- The turning axle between a robot's body and its sensor head, 135 degrees each way. Four cable cores of 0.8 mm must pass inside.
- Datum: the lower bearing's underside, heights upward.
- Two ball bearings, 12 mm bore: 0 to 5 mm and 20.2 to 25.2 mm. The upper one is fitted over the lower end.
- Belt pulley, 12.04 mm bore: 25.2 to 43.7 mm, standing on the upper bearing and also fitted from below.
- A fixed cover with a 20 mm hole at 73 mm; the shaft must not touch it.
- The head's hub, 12.04 mm bore: its underside is at 95.2 mm and its top at 111.7 mm.
- M3 set screws, both on the same side: the pulley's at 40.2 mm and the hub's at 100.2 mm.
- Loads: 1,830 N·mm of bending from a hand on the head, and 0.25 N·m of torque.
- Yearly need: one.

With a cable inside and steps outside, drawn aluminium tube is the natural stock: 14 mm outside, 8 mm bore, turned down where parts fit.

The full 14 mm stays between 43.7 and 95.2 mm. Its lower shoulder stops the pulley, and its upper one carries the hub. It leaves 3 mm all round in the cover's hole. Pulley and bearings stack up against the lower shoulder, and a circlip in an 11.5 mm groove under the lower bearing closes the stack.

The bearing seats are 12.01 mm for a light press. Between them the shaft is eased to 11.9 mm, so the upper bearing is pressed over the two seats only and not the whole way up.

Two flats, 5.5 mm from the axis, take the set screws of pulley and hub. They leave 1.5 mm of wall. Bending there is 1,830 N·mm on about 125 mm³, or 15 MPa, which is small for 6061-T6.

CAD program (CadQuery, mm):

```python
"""Turret shaft. z = 0 is its lower end, 4 mm below the lower bearing's underside."""

import cadquery as cq

SERVO_FAR = 30.4
EAR_Z = 26.5
EAR_T = 2.5
HORN_FACE = 41.6
TYRE_D = 58
AXLE_Z = TYRE_D / 2
DOUBLER_T = 1
BRACKET_Z = AXLE_Z + SERVO_FAR + DOUBLER_T
BRACKET_T = 2
CHASSIS_T = 3
STEER_BASE = BRACKET_Z + BRACKET_T + HORN_FACE
CHASSIS_Z = STEER_BASE - EAR_Z - EAR_T - CHASSIS_T
BOARD_T = 1.6
COLUMN_L = 20
DECK_T = 2
PLATE_T = 3
SHORT_SPACER, SPACER, LONG_SPACER = 10, 11, 35
CARD_DECK_Z = CHASSIS_Z + CHASSIS_T + COLUMN_L
POWER_Z = CARD_DECK_Z + PLATE_T + SHORT_SPACER
CARD_Z = [POWER_Z + k * (BOARD_T + SPACER) for k in (1, 2, 3)]
TURRET_DECK_Z = CARD_Z[-1] + BOARD_T + LONG_SPACER
TOOTH_FACE = 10.5
PULLEY_HUB_L = 7
PULLEY_NOSE_L = 1
BEARING_BORE = 12
BEARING_W = 5
BEARING_FLANGE = (23, 1.1)
SEAT_GRIP = 0.01
SHAFT_SEAT = BEARING_BORE + SEAT_GRIP
SHAFT_EASED = BEARING_BORE - 0.1
HOUSING_L = 23
HOUSING_BELOW = 12.5
SHAFT_D, SHAFT_BORE, SHAFT_TAIL, SHAFT_FLAT, CLIP_GROOVE = 14, 8, 4, 5.5, (11.5, 1.1)  # DIN 471 groove
HOUSING_Z = TURRET_DECK_Z + DECK_T - HOUSING_BELOW
SHAFT_Z = HOUSING_Z - BEARING_FLANGE[1] - SHAFT_TAIL
PULLEY_Z = HOUSING_Z + HOUSING_L + BEARING_FLANGE[1]
PULLEY_L = PULLEY_NOSE_L + TOOTH_FACE + PULLEY_HUB_L
HEAD_Z = 280
HUB_L = 14
HUB_SET_Z = 5
SHAFT_L = HEAD_Z + 2 - SHAFT_Z


def half_section(points):
    """A turned outline (radius, height), to be revolved about z."""
    return cq.Workplane("XZ").polyline(points).close()


SHAFT_STEPS = (PULLEY_Z + PULLEY_L - SHAFT_Z, HEAD_Z - HUB_L - SHAFT_Z)
SHAFT_FLATS, SHAFT_FLAT_L = (SHAFT_STEPS[0] - PULLEY_HUB_L / 2, SHAFT_STEPS[1] + HUB_SET_Z), 5
SHAFT_RELIEF = (SHAFT_TAIL + BEARING_W + 0.5, PULLEY_Z - SHAFT_Z - BEARING_W - 0.5)  # eased between the two seats

bore, seat, eased, groove, c = SHAFT_BORE / 2, SHAFT_SEAT / 2, SHAFT_EASED / 2, CLIP_GROOVE[0] / 2, 0.5
clip, (low, high) = SHAFT_TAIL - CLIP_GROOVE[1], SHAFT_RELIEF
shaft = half_section([
    (bore, c), (bore + c, 0), (eased - c, 0), (eased, c), (eased, clip), (groove, clip), (groove, SHAFT_TAIL), (seat, SHAFT_TAIL),
    (seat, low), (eased, low + c), (eased, high - c), (seat, high),
    (seat, SHAFT_STEPS[0]), (SHAFT_D / 2, SHAFT_STEPS[0]), (SHAFT_D / 2, SHAFT_STEPS[1]), (seat, SHAFT_STEPS[1]),
    (seat, SHAFT_L - c), (seat - c, SHAFT_L), (bore + c, SHAFT_L), (bore, SHAFT_L - c),
]).revolve(360, (0, 0, 0), (0, 1, 0))
for z in SHAFT_FLATS:
    shaft = shaft.cut(cq.Workplane("XY").box(2, SHAFT_D, SHAFT_FLAT_L).translate((SHAFT_FLAT + 1, 0, z)))

result = shaft
```
